Behind a plug-in unit's fan, this part (100,000 a year) seats a loose circuit board and guides it to a socket 12 mm wide. In mm, x right of centre, y behind the face, z up: the fan's rear is at y 39 (± 0.3), its 38 duct centred on x −2, z 20.8, with 3.5 holes at x 14, z 4.8 and 36.8, the upper for an M2.5 clamping screw; the right wall's inner side is x 22.2, with a slot at y 33.8 to 36, z 31 to 36.6; a steel deck at z 6.8 spans y 53.5 to 73. The board, 12 wide and 1.6 thick, is centred on x 6.5 with its underside at z 8.4 and its tip at y 84.5, has a header whose pins stick out below at y 47.5, floats 0.4 sideways on a 4 mm screw shoulder at y 65.5 that must reach the deck, and faces a light pipe, 4.8 × 2.8, that arrives from the left at y 70.8, z 10.4.

Fan, board and pipe all need locating in one place, so one moulding in PC-ABS V0 does it, with a single side core.

- A 2 mm upright lies on the fan's rear flange, cut clear of the duct. A 3 mm peg enters the lower hole and the screw passes the upper one.
- A slit frees a strip 1.1 mm thick as the spring for a tab that catches in the wall's slot. Snapping in takes 1.5 × 1.1 × 0.8 / 8.3² = 1.9% strain, once.
- The seat is 1.6 mm thick. Its slot for the screw's shoulder is longer along y, because the upright follows the fan's depth.
- Two rails stand 12.8 mm apart, the board's width plus its float. They run on as prongs to y 89, 4.5 mm past the board's tip, and splay by 1.2 mm a side to find the socket first.
- The left rail has an arch over the pipe, with faces at 3° where the mould shuts.

The model, in FreeCAD:

```python
"""Carrier."""

import math
import FreeCAD as App
import Part
from FreeCAD import Vector

FAN = 40
FAN_DEPTH = 28
FAN_PITCH = 32
FAN_HOLE = 3.5
FAN_BORE = 38
WIDTH = 46
LENGTH = 73
T = 0.8
BEND_R = T
BEND = BEND_R + T
SIDE, INNER, MID = WIDTH / 2, WIDTH / 2 - T, T + FAN / 2  # MID is the height of the fan's axis
CORNER = BEND + 0.4  # the upright starts at this height, 0.4 above the bend between the steel floor and the right wall
FAN_X, FAN_FRONT = -2, 11
FAN_REAR, FAN_XS, FAN_ZS = FAN_FRONT + FAN_DEPTH, (FAN_X - FAN_PITCH / 2, FAN_X + FAN_PITCH / 2), (MID - FAN_PITCH / 2, MID + FAN_PITCH / 2)
PLAY, SLACK = 0.25, 0.4  # room beside a stamped face, and at a catch behind the fan, whose depth strays by 0.3
DECK_FRONT, DECK_TOP = 53.5, 6.8
RIGHT_SLOT = (33.8, 36, 31, 36.6)
DRAFT = 1
BOARD_X, BOARD_Y, BOARD_Z, BOARD_T = 6.5, 65.5, DECK_TOP + 1.6, 1.6
BOARD_TOP = BOARD_Z + BOARD_T
FLOAT, SHOULDER_D = 0.4, 4  # the board floats this far each way on its shoulder screw
BOARD_W = 12
BOARD_SHOULDER = 11
LAMP_Y = 5.3
CHANNEL, RAIL_T, RAIL_TOP, PRONG_TIP, FOOT_END, FOOT_Z = BOARD_W + 2 * FLOAT, 1.7, 12.8, 89, 78, 3.2
LEAD_IN, FLARE, PRONG_END = 4, 1.2, 1  # the prongs splay at their tips
UPRIGHT_T, UPRIGHT_LEFT, TAB_TOP, TAB_H, SNAP = 2, 11, RIGHT_SLOT[3] - SLACK, 3.8, 0.8
SEAT_FRONT, PEG_D, PEG_L, UPRIGHT_HOLE, SADDLE = 50.5, FAN_HOLE - 2 * PLAY, 4, 3.2, (2, 8.5)
SHUT_OFF = 3  # degrees on both faces of the pipe's window, where the mould's core shuts on its cavity
ARM_T, ARM_ROOT, SLIT = 1.1, 26, 1.1  # a slit frees the upright's edge as the tab's spring, from this height up
PIPE_D = 2.8
PIPE_HIGH = BOARD_TOP + 0.4
PIPE_PLAY = 0.1
PIPE_MOUTH = 4.8
PIPE_Y = BOARD_Y + LAMP_Y


def polygon(points):
    return Part.Face(Part.makePolygon([*points, points[0]]))


def at_x(x, points):
    return polygon([Vector(x, y, z) for y, z in points])


def at_y(y, points):
    """Sketched in x and z."""
    return polygon([Vector(x, y, z) for x, z in points])


def at_z(z, points):
    return polygon([Vector(x, y, z) for x, y in points])


def rounded(solid, radius, middles):
    """Fillets the edges that have these midpoints"""
    edges = [e for e in solid.Edges if any(e.CenterOfMass.distanceToPoint(m) < 0.01 for m in middles)]
    return solid.makeFillet(radius, edges)


def inset(corners, distance):
    """Moves the sides of a clockwise outline inwards"""
    moved = []
    for i, corner in enumerate(corners):
        before = (corner - corners[i - 1]).normalize()
        after = (corners[(i + 1) % len(corners)] - corner).normalize()
        n1, n2 = Vector(before.y, -before.x, 0), Vector(after.y, -after.x, 0)
        moved.append(corner + (n1 + n2) * (distance / (1 + n1.dot(n2))))
    return moved


PRONG_UNDERSIDE = [(FOOT_END, 6.4), (PRONG_TIP, BOARD_Z)]
UPRIGHT_BACK = [(FAN_REAR + UPRIGHT_T + 0.3, CORNER), (FAN_REAR + UPRIGHT_T + 0.4, DECK_TOP), (FAN_REAR + UPRIGHT_T, T + FAN)]


def pipe_window():
    """An arch through the left rail, open below, which holds the pipe's end before the lamps"""
    half, rise, rail = PIPE_MOUTH / 2 + PIPE_PLAY, PIPE_D / 2 + PIPE_PLAY, BOARD_X - (CHANNEL + RAIL_T) / 2
    top = PIPE_HIGH + rise
    foot = RAIL_T / 2 + (top - DECK_TOP) * math.tan(math.radians(SHUT_OFF))
    x = rail - RAIL_T
    ellipse = Part.Ellipse(Vector(x, PIPE_Y + half, PIPE_HIGH), Vector(x, PIPE_Y, top), Vector(x, PIPE_Y, PIPE_HIGH))
    legs = Part.makePolygon([
        Vector(x, PIPE_Y - half, PIPE_HIGH),
        Vector(x, PIPE_Y - half - 0.1, DECK_TOP),
        Vector(x, PIPE_Y + half + 0.1, DECK_TOP),
        Vector(x, PIPE_Y + half, PIPE_HIGH),
    ])
    outline = Part.Wire([Part.ArcOfEllipse(ellipse, 0, math.pi).toShape(), *legs.Edges])
    arch = Part.Face(outline).extrude(Vector(2 * RAIL_T, 0, 0))
    wedge = at_y(
        PIPE_Y + PIPE_MOUTH,
        [(rail - foot, DECK_TOP), (rail + foot, DECK_TOP), (rail + RAIL_T / 2, top), (rail - RAIL_T / 2, top)],
    ).extrude(Vector(0, -2 * PIPE_MOUTH, 0))
    return arch.common(wedge)


right, back = INNER - PLAY, FAN_REAR + UPRIGHT_T
rails = [BOARD_X + s * (CHANNEL + RAIL_T) / 2 for s in (-1, 1)]

# Two rails beside the board run out into prongs that splay, as a lead-in for the socket
rail_side = at_x(
    -SIDE,
    [(FAN_REAR, DECK_TOP), (LENGTH + SLACK, DECK_TOP), (LENGTH + SLACK + 0.1, FOOT_Z), (FOOT_END - 0.1, FOOT_Z), *PRONG_UNDERSIDE,
     (PRONG_TIP, BOARD_TOP + 0.7), (PRONG_TIP - 4, RAIL_TOP), (FAN_REAR, RAIL_TOP)],
).extrude(Vector(2 * SIDE, 0, 0))
rail_side = rounded(rail_side, 6, [Vector(0, PRONG_TIP - 4, RAIL_TOP)])
guides = []
rail_h = RAIL_TOP - DECK_TOP
for s, front in ((-1, SEAT_FRONT), (1, back - 1)):
    corners = [(0, front), (0, PRONG_TIP - LEAD_IN), (FLARE, PRONG_TIP), (FLARE + PRONG_END, PRONG_TIP), (RAIL_T, PRONG_TIP - LEAD_IN - 1), (RAIL_T, front)]
    corners = [Vector(u, y, 0) for u, y in corners]
    narrow = inset(corners, rail_h * math.tan(math.radians(DRAFT)))
    # The rail is widest at the deck's top and narrows both up and down
    sections = [
        [Vector(BOARD_X + s * (CHANNEL / 2 + p.x), p.y, z) for p in outline]
        for outline, z in ((narrow, DECK_TOP - rail_h), (corners, DECK_TOP), (narrow, RAIL_TOP))
    ]
    faces = [polygon(sections[0]), polygon(sections[-1])]
    for low, high in zip(sections, sections[1:]):
        faces += [polygon([low[i - 1], low[i], high[i], high[i - 1]]) for i in range(len(low))]
    guides.append(Part.Solid(Part.Shell(faces)).common(rail_side))

# The upright lies on the fan's rear flange, clear of its duct
carrier = at_x(
    UPRIGHT_LEFT, [(FAN_REAR, UPRIGHT_BACK[0][1]), *UPRIGHT_BACK, (FAN_REAR, UPRIGHT_BACK[-1][1])]
).extrude(Vector(right - UPRIGHT_LEFT, 0, 0))
bores = [
    Part.makeCylinder(FAN_BORE / 2 + 0.2, 2 * UPRIGHT_T, Vector(FAN_X, FAN_REAR, MID), Vector(0, 1, 0)),
    Part.makeCylinder(UPRIGHT_HOLE / 2, 2 * UPRIGHT_T, Vector(FAN_XS[1], FAN_REAR, FAN_ZS[1]), Vector(0, 1, 0)),
]
spring = right - ARM_T
slit = at_y(
    FAN_REAR,
    [(spring - SLIT, ARM_ROOT), (spring, ARM_ROOT), (spring, TAB_TOP), (right, TAB_TOP), (right, TAB_TOP + SLIT), (spring - SLIT, TAB_TOP + SLIT)],
).extrude(Vector(0, 2 * UPRIGHT_T, 0))
slit = rounded(
    slit,
    0.5,
    [Vector(x, FAN_REAR + UPRIGHT_T, z) for x, z in ((spring - SLIT, ARM_ROOT), (spring, ARM_ROOT), (spring - SLIT, TAB_TOP + SLIT))],
)
for tool in (*bores, slit):
    carrier = carrier.cut(tool)
peg = Part.makeCone(
    PEG_D / 2, PEG_D / 2 - PEG_L * math.tan(math.radians(2 * DRAFT)), PEG_L, Vector(FAN_XS[1], FAN_REAR, FAN_ZS[0]), Vector(0, -1, 0)
)

# The spring's tab catches in the right wall
front, catch = RIGHT_SLOT[0] + 0.1, RIGHT_SLOT[1] - SLACK
tab = at_z(
    TAB_TOP,
    [(spring, FAN_REAR), (spring + 0.1, front), (right, front), (INNER + SNAP, catch - 0.4), (INNER + SNAP, catch), (right, catch), (right, FAN_REAR)],
).extrude(Vector(0, 0, -TAB_H))

# The board's seat, open under the header's pins; the screw's shoulder passes through its slot and bears on the deck
seat_h = BOARD_Z - DECK_TOP
seat = at_z(
    DECK_TOP,
    [(rails[0], SEAT_FRONT), (rails[1], SEAT_FRONT), (rails[1], back), (right - 1, back), (right - 1, back + 4),
     (rails[1], DECK_FRONT + 6), (rails[1], BOARD_Y + BOARD_SHOULDER), (rails[0], BOARD_Y + BOARD_SHOULDER)],
).extrude(Vector(0, 0, seat_h))
seat = rounded(seat, 2, [Vector(right - 1, back + 4, DECK_TOP + seat_h / 2)])
slot_r = SHOULDER_D / 2 + PLAY
near, far = BOARD_Y - SLACK, BOARD_Y + SLACK
a, b = Vector(BOARD_X + slot_r, far, DECK_TOP), Vector(BOARD_X - slot_r, far, DECK_TOP)
c, d = Vector(BOARD_X - slot_r, near, DECK_TOP), Vector(BOARD_X + slot_r, near, DECK_TOP)
slot = Part.Wire([
    Part.Arc(a, Vector(BOARD_X, far + slot_r, DECK_TOP), b).toShape(),
    Part.LineSegment(b, c).toShape(),
    Part.Arc(c, Vector(BOARD_X, near - slot_r, DECK_TOP), d).toShape(),
    Part.LineSegment(d, a).toShape(),
])
seat = seat.cut(Part.Face(slot).extrude(Vector(0, 0, seat_h)))

# The pipe lies on a saddle outside the rail, under the window's arch
saddle = Part.makeBox(
    RAIL_T / 2 + SADDLE[0],
    SADDLE[1],
    PIPE_HIGH - PIPE_D / 2 - DECK_TOP,
    Vector(rails[0] - RAIL_T / 2 - SADDLE[0], PIPE_Y - SADDLE[1] / 2, DECK_TOP),
)
for piece in (peg, tab, *guides, seat, saddle):
    carrier = carrier.fuse(piece)
carrier = carrier.removeSplitter().cut(pipe_window())

result = carrier.removeSplitter()
Part.show(result)
```
